- Moves one finger of a robot gripper by 25 mm.
- Datum: the pinion's axis, finger open; z 0 is the sliding part's top, and x+ closes.
- Pinion: module 0.8, 18 teeth, 20°, from z -0.45 to -7.45. It drives with 184 N.
- The way is 8.6 mm high, with its back wall at y -16.55. It is open at both ends inside a body 75 mm across, beyond which nothing may stand out.
- The way's floor is 4.9 mm thick. A slot through it at y -11.5, 6.2 mm wide and 39 mm long, runs from x -31 to 8.
- Finger: seat at z -13.75, two M3 screws 8 mm apart, centred at x -24, y -11.5. It presses with up to 130 N, 45 mm below its seat.
- Greased bronze above, hard anodised aluminium below; some dust.
- 6,000 a year.

The finger pulls far below the teeth, so the part tips in its way and bears on its two ends. Length is what helps. It is 40.5 mm long, from x -33 to 7.5, which just stays inside the round body at both ends of travel. The ends then carry about 130 × 54.5 / 38.5 = 184 N each. Their edges are rounded to 1 mm so that they slide instead of scraping.

The bar is 8.5 mm high, with 0.05 mm of play above and below. Fourteen tooth gaps cover the 25 mm stroke and the mesh at both ends.

A tongue, 14 x 6 mm, passes through the slot and carries the finger 0.3 mm clear of the body. It also ends the stroke: 39 - 14 = 25 mm. The M3 threads run 7 mm deep, through the tongue into the bar.

Tongue and teeth need a hard, rust-free steel in one piece. Stainless 420 is milled, toothed with a rack cutter and hardened to 48 HRC.

The model, in CadQuery:

```python
"""Rack. The left finger's rack, drawn open; z = 0 is its top."""

import math
import cadquery as cq

CAMERA_END = -55
CASING_L = 84
GUIDE_T = 14
MODULE = 0.8
PINION_TEETH = 18
PINION_R = MODULE * PINION_TEETH / 2
RACK_H, RACK_BACK, RACK_FROM, RACK_TO, RACK_ROUND, SLIDE_PLAY = 8.5, 16.5, -33, 7.5, 1, 0.05
WEAR_T = 0.5
TONGUE_X, TONGUE_Y, TONGUE_W, FINGER_SCREWS = -24, 11.5, 6, 8
GUIDE_TOP = CAMERA_END - CASING_L
GUIDE_END = GUIDE_TOP - GUIDE_T
FINGER_Z = GUIDE_END - 0.3
RACK_TOP = GUIDE_TOP - WEAR_T - SLIDE_PLAY
TONGUE_END = FINGER_Z - RACK_TOP
RACK_GAPS, BACKLASH = range(-11, 3), 0.06

FINGER_HOLES = [(TONGUE_X + side * FINGER_SCREWS / 2, -TONGUE_Y) for side in (-1, 1)]

step, lean = math.pi * MODULE, math.tan(math.radians(20))
half = step / 4 + BACKLASH / 2
tip, root = half + MODULE * lean, half - 1.25 * MODULE * lean

rack = (
    cq.Workplane("XY")
    .box(RACK_TO - RACK_FROM, RACK_BACK - PINION_R + MODULE, RACK_H, centered=False)
    .translate((RACK_FROM, -RACK_BACK, -RACK_H))
    .edges("|Y")
    .fillet(RACK_ROUND)
)

gap = (
    cq.Workplane("XY")
    .polyline([(-tip, MODULE), (-root, -1.25 * MODULE), (root, -1.25 * MODULE), (tip, MODULE)])
    .close()
    .extrude(-RACK_H)
    .val()
)
gaps = (
    cq.Workplane("XY")
    .pushPoints([(k * step, -PINION_R) for k in RACK_GAPS])
    .eachpoint(lambda loc: gap.moved(loc))
)

tongue = (
    cq.Workplane("XY", origin=(TONGUE_X, -TONGUE_Y, TONGUE_END))
    .slot2D(FINGER_SCREWS + TONGUE_W, TONGUE_W)
    .extrude(-TONGUE_END - RACK_H)
)

holes = (
    cq.Workplane("XY", origin=(0, 0, TONGUE_END))
    .pushPoints(FINGER_HOLES)
    .circle(3 / 2)
    .extrude(7)
)

result = rack.cut(gaps).union(tongue).cut(holes)
```
